On top of a robot's arm, one plate holds the connections that the customer uses and the end of the cable conduit. Datum: the elbow joint's axis, x along the arm, on the plate's upper face.

It sits in a window of the cover, 133 x 77 mm with 7.5 mm corners, centred at x 37, and is screwed to two brackets with M4 threads at x −10 and 68, y ±28. The conduit's swivel elbow has an M32 thread and stands on the datum axis; its head sweeps a circle of 40 mm radius, 17 mm or more above the plate. Someone may pull the conduit sideways with 200 N, 51 mm above the plate.

Also to be fitted: two M12 and one M10 air unions, a 16 mm push button and a 15-pole D-sub socket, mounted from behind, whose plug must still engage fully. 1,200 a year, indoors.

Two needs pull against each other. The conduit's pull puts 200 N × 51 mm = 10 N m into the plate, which asks for thickness, while the D-sub behind it needs a thin sheet for its plug to engage. I take 2 mm of S355, whose yield is well above that of common deep-drawing sheet.

The outline is 131 x 75 mm, which leaves 1 mm to the cover all round, so that the pull goes into the brackets and not the plastic.

A 33 mm hole on the datum axis takes the elbow. The D-sub and the three unions keep more than 43 mm from that axis, outside the elbow's sweep. The button is low and sits nearer, partly under it. Four 4.5 mm holes match the brackets.

All of it is flat laser cutting, so no tool is needed. Powder coat finishes it, with the faces on the brackets masked, since they earth the plate.

The model, in FreeCAD:

```python
"""User plate. z = 0 is its underside; the datum on its upper face is at z = 2."""

import FreeCAD as App
import Part
from FreeCAD import Vector

CLEAR = {3: 3.4, 4: 4.5, 5: 5.5, 6: 6.6, 8: 9}
CONDUIT_HOLE = 33
COVER_WALL = 2.5
PAD_X = 37
PAD_L = 138
PAD_W = 82
PAD_CORNER = 10
USER_PLAY = 1
SHEET_T = 2
AIR_6, AIR_4 = (6, 12, 14, 7), (4, 10, 12, 7)  # tube, thread, across flats, height of the head
DSUB_HOLE = (29, 11.5)
DSUB_PITCH = 33.3
ELBOW_X = 0
TOP_AIR_6, TOP_AIR_4, BUTTON_AT, BUTTON_THREAD, TOP_DSUB = [(84, 8), (84, 27)], (66, 11), (40, 11), 16, (63, -10)  # a plug on the socket stays 4 mm outside the elbow's sweep
BRACKET_X = 29
USER_SCREWS = [(BRACKET_X + x, s * 28) for x in (-39, 39) for s in (-1, 1)]


def rounded_box(length, width, height, radius, centre):
    """A box with rounded upright edges; centre is the middle of its underside."""
    box = Part.makeBox(length, width, height, centre - Vector(length / 2, width / 2, 0))
    return box.makeFillet(radius, [e for e in box.Edges if e.BoundBox.ZLength > height / 2])


def slot(pitch, width, height, centre):
    """An upright slot along x; pitch is the distance between the centres of its ends."""
    x, r = pitch / 2, width / 2
    wire = Part.Wire([
        Part.LineSegment(Vector(-x, -r, 0), Vector(x, -r, 0)).toShape(),
        Part.Arc(Vector(x, -r, 0), Vector(x + r, 0, 0), Vector(x, r, 0)).toShape(),
        Part.LineSegment(Vector(x, r, 0), Vector(-x, r, 0)).toShape(),
        Part.Arc(Vector(-x, r, 0), Vector(-x - r, 0, 0), Vector(-x, -r, 0)).toShape(),
    ])
    return Part.Face(wire).extrude(Vector(0, 0, height)).translated(centre)


def pad_outline(inset):
    return rounded_box(PAD_L - 2 * inset, PAD_W - 2 * inset, SHEET_T, PAD_CORNER - inset, Vector(PAD_X, 0, 0))


def pierce(sheet, holes, dsub):
    """Cuts round holes (diameter, places) and a D-sub's window from the sheet."""
    depth = SHEET_T + 2
    for d, places in holes:
        for x, y in places:
            sheet = sheet.cut(Part.makeCylinder(d / 2, depth, Vector(x, y, -1)))
    centre = Vector(dsub[0], dsub[1], -1)
    sheet = sheet.cut(rounded_box(DSUB_HOLE[0], DSUB_HOLE[1], depth, 2, centre))
    return sheet.cut(slot(DSUB_PITCH, 3.2, depth, centre))


plate = pierce(
    pad_outline(COVER_WALL + USER_PLAY),
    [(CLEAR[4], USER_SCREWS), (CONDUIT_HOLE, [(ELBOW_X, 0)]), (AIR_6[1] + 0.3, TOP_AIR_6), (AIR_4[1] + 0.3, [TOP_AIR_4]), (BUTTON_THREAD + 0.3, [BUTTON_AT])],
    TOP_DSUB,
)

result = plate
Part.show(result)
```
